Each pole of a 10 A, 400 V breaker closes when an arm presses up on a silver tip. We need the conductor that holds this tip, feeds it from the trip coil and leads the arc away to the quenching plates.

Positions are in mm from the centre of the tip's seat, which faces down.

- Tip: head 4 across, shank 2; pressed with 4.4 N.
- Coil end: upright 1.6 wire, 9.4 forward and 7.8 to one side, straight from 2.7 to 7.2 above.
- Magnet yoke: underside 7.1 above. Its back is 3.9 forward and flat from 9 to 25.6 above. It may be live and may carry the part.
- Quenching plates: from 16 behind to 1.2 forward, and 10.6 to 26 above. The opposite arc rail stands 17.5 behind.
- The case leaves 8.2 of width beside the plates, and 11 from the middle at the coil end.
- A rivet boss of the case, 6 across, runs from side to side, its middle 4 forward and 4.3 above.
- Faults reach 50 kA.
- 400,000 a year.

One copper strip can do all three jobs, so the arc meets no joint between tip and horn. It is stamped from 1.21 mm strip and bent with inner radii of 1.2 mm.

**Current.** The strip is 8 mm wide: 9.7 mm², or about 1 A/mm² at 10 A. A side tab 3.4 mm high reaches the coil's wire and stays 0.6 mm below the yoke. It has 4.1 mm², so 2.4 A/mm².

**Tip.** The tip sits on a flat run, in a 2.1 mm hole whose edge is 2.6 mm clear of the nearest bend.

**Horn.** Behind the tip the strip turns up and doubles back toward the yoke. That makes a rounded nose 10 mm in front of the upright rail. Above the nose the gap widens to 20 mm, so the climbing arc is stretched across the whole row of plates.

**Support.** The last leg lies flat against the yoke's back for 13 mm and is soldered there, which steadies the long horn. Copper conducts too well for a sound spot weld to the steel.

The part in CadQuery (millimetres):

```python
"""Fixed contact. Runs from the coil past the tip, and on as the arc horn to the yoke's back.

x is forward, y up and z across, with the coil's wire on the side of -z. The centre of the tip's seat lies at (21, 41.9, 0).
"""

from math import atan2, cos, degrees, radians, sin
import cadquery as cq


def polar(r, angle, centre=(0, 0)):
    return centre[0] + r * cos(radians(angle)), centre[1] + r * sin(radians(angle))


def heading(a, b):
    return degrees(atan2(b[1] - a[1], b[0] - a[0]))


PLAY = 0.1
STRIP_T, STRIP_R = 1.21, 1.2  # copper strip and its inner bend radius
CONTACT = (21, 40.9)
TIP_H = 1
TIP_SHANK = 2
YOKE_BACK = 24.9
RUNNER_HALF = 4
STUB_V = 45
STUB_Z = -9.3
HORN_V = CONTACT[1] + TIP_H + STRIP_T / 2
HORN_U, STUB_U = YOKE_BACK - STRIP_T / 2, 29
FIXED_LINE = [(STUB_U, 48.4), (STUB_U, HORN_V), (16.3, HORN_V), (13.4, 47.2), (HORN_U, 51.4), (HORN_U, 66)]


def turn_at(a, b, c):
    return (heading(b, c) - heading(a, b) + 180) % 360 - 180


def round_corners(body, corners, r):
    """Fillet the edges along z at the corners (x, y)."""
    upright = body.edges("|Z")
    edges = [upright.edges(cq.selectors.NearestToPointSelector((x, y, 0))).val() for x, y in corners]
    return body.newObject(edges).fillet(r)


def strip(line, t, r, half):
    """A strip t thick along a middle line, with inner bend radius r, reaching half to each side of z = 0."""
    turns = [0] + [turn_at(*line[i - 1:i + 2]) for i in range(1, len(line) - 1)] + [0]
    ways = [heading(*line[:2])] + [heading(a, b) for a, b in zip(line, line[1:])]
    left, right = ([polar(t / 2 / cos(radians(turn / 2)), way + turn / 2 + 90 * side, p)
                    for p, way, turn in zip(line, ways, turns)] for side in (1, -1))
    bends = list(zip(left, right, turns))[1:-1]
    inner = [a if turn > 0 else b for a, b, turn in bends]
    outer = [b if turn > 0 else a for a, b, turn in bends]

    body = (
        cq.Workplane("XY", origin=(0, 0, -half))
        .polyline(left + right[::-1])
        .close()
        .extrude(2 * half)
    )
    body = round_corners(body, inner, r)
    return round_corners(body, outer, r + t)


runner = strip(FIXED_LINE, STRIP_T, STRIP_R, RUNNER_HALF)

stub = (
    cq.Workplane("XY")
    .box(STRIP_T, FIXED_LINE[0][1] - STUB_V, -STUB_Z, centered=(True, False, False))
    .translate((STUB_U, STUB_V, STUB_Z))
)

tip_hole = (
    cq.Workplane("XZ", origin=(CONTACT[0], HORN_V + 1, 0))
    .circle((TIP_SHANK + PLAY) / 2)
    .extrude(2)
)

result = runner.union(stub).cut(tip_hole)
```
